The rear edge of a machine's walk-on deck needs something to rest on and screw to. Measure from the middle of the machine, with y across.

The deck's 4 mm plate has its underside 900 mm above the floor. Two of its holes fall on this edge, at y = -140 and +140, 20 mm in front of a vertical steel wall; they take M6 x 12 button screws from above. The wall runs the full width. To left and right, side rails at the same height have their inner edges at y = -395 and +395. The deck's stiffening ribs end 47 mm in front of the wall and hang 40 mm down. The wall's top is level with the deck's underside, and a lifting eye 15 mm thick straddles it at y = 260, in a notch of the deck. The eye's front foot stands on whatever carries this edge, from 3 to 25 mm in front of the wall.

One person, 1 kN, may stand anywhere on the deck. The eye may have to lift half of the machine's 900 kg, 4.4 kN. It gets painted with the frame. 120 a year.

A flat bar along the wall gives the deck a continuous ledge. At 40 mm wide it puts the screws on its centre line and ends 7 mm short of the ribs. Its length of 790 mm fills the space between the side rails.

The thickness comes from the screws: of their 12 mm, 4 lies in the deck and 8 remains. A bar 10 mm thick takes all of that in thread, without nuts that nobody could reach once the deck is down. The two M6 holes go right through, so grit and paint can be cleared with a tap.

The wall supports the bar along its whole length by a weld. One person at the front edge brings only 1 kN x 40 mm = 40 N m to that seam. The lifting eye can bring more: if its front foot passed the whole 4.4 kN to the bar, 14 mm from the wall, that would be 62 N m. Spread over 43 mm of the bar's length, it bends the 10 mm thickness to 86 MPa, against a yield of 235 MPa. S235 flat bar, sawn and tapped, is enough.

The part in build123d (millimetres):

```python
"""Rear rail. Its top, z = 0, is 900 above the floor; x = 0 is the screws' line, 20 in front of the wall."""

from build123d import *

SIDE_Y = 450
SIDE_T = 15
INNER_Y = SIDE_Y - SIDE_T
RAIL_W = 40
RAIL_T = 10
DECK_SCREW_Y = 140


def rod(d, z0, z1, mode=Mode.ADD):
    with Locations((0, 0, (z0 + z1) / 2)):
        Cylinder(d / 2, abs(z1 - z0), mode=mode)


def hole(d, z0, z1):
    rod(d, z0, z1, Mode.SUBTRACT)


def block(x0, x1, y0, y1, z0, z1, mode=Mode.ADD):
    with Locations(((x0 + x1) / 2, (y0 + y1) / 2, (z0 + z1) / 2)):
        Box(abs(x1 - x0), abs(y1 - y0), abs(z1 - z0), mode=mode)


REAR_RAIL_L = 2 * (INNER_Y - RAIL_W)

with BuildPart() as rail:
    block(-RAIL_W / 2, RAIL_W / 2, -REAR_RAIL_L / 2, REAR_RAIL_L / 2, -RAIL_T, 0)
    with Locations((0, -DECK_SCREW_Y), (0, DECK_SCREW_Y)):
        hole(6, 0, -RAIL_T)

result = rail.part
```
